- Shows the light of two small lamps, one blue and one red, on top of a pool robot that works 3 m deep.
- Datum: the top of the sealed housing, heights upward.
- The lamps sit on a circuit board whose face is at -17.9 mm.
- The housing has a hole of 4.1 mm, narrowing to 3.95 mm at -7 mm. Its upper 2 mm is a 6.3 mm pocket for an O-ring of 4 x 1.5 mm, and the pocket's mouth flares to 6.9 mm over the last 0.5 mm.
- Above, the outer shell has a 5.5 mm hole. The shell's surface is about 20 mm up there, and nothing may stand proud of it.
- Outside pressure: 0.3 bar. Water floods the space between housing and shell.
- Sun and chlorinated water; 40,000 a year.

The light has to cross a sealed wall and a flooded gap, so one clear rod spans both. Polycarbonate is transparent, tough and easily moulded. It has to be a UV-stabilised clear grade, as the plain one yellows in the sun.

The rod is 4 mm across and 34.9 mm long. Its foot stops 2 mm above the board, over the lamps, and its head at 19 mm, just under the shell's surface.

An 8 mm collar, 1.5 mm thick, bears on the housing and covers the O-ring's pocket. At 0.3 bar the water presses with about 1 N over the 6.3 mm pocket, and it pushes the collar onto its seat, not off it. Bonding holds the rod when there is no pressure.

Below the ring the rod tapers slightly, as the housing's hole does, which also gives it draft. The mould parts at the collar and the gate is there too. No seam crosses the O-ring's seat, and both ends stay clear for the light.

The part in CadQuery (millimetres):

```python
"""Light pipe. Its collar bears on z = 0."""

import cadquery as cq

TURRET_Z = 252
PIPE_D = 4
GLAND_DEPTH = 2
BOARD_T = 1.6
BOARD_Z = 232.5

PIPE_COLLAR = (8, 1.5)

r, low, top, (collar, high) = PIPE_D / 2, BOARD_Z + BOARD_T + 2 - TURRET_Z, 19, PIPE_COLLAR
pipe = (
    cq.Workplane("XZ")
    .polyline([
        (0, low),
        (r - 0.5, low),
        (r - 0.16, low + 0.4),
        (r, -GLAND_DEPTH),
        (r, 0),
        (collar / 2, 0),
        (collar / 2, high),
        (r + 0.2, high),
        (r, top - 0.6),
        (r - 0.6, top),
        (0, top),
    ])
    .close()
    .revolve(360, (0, 0), (0, 1))
)

result = pipe
```
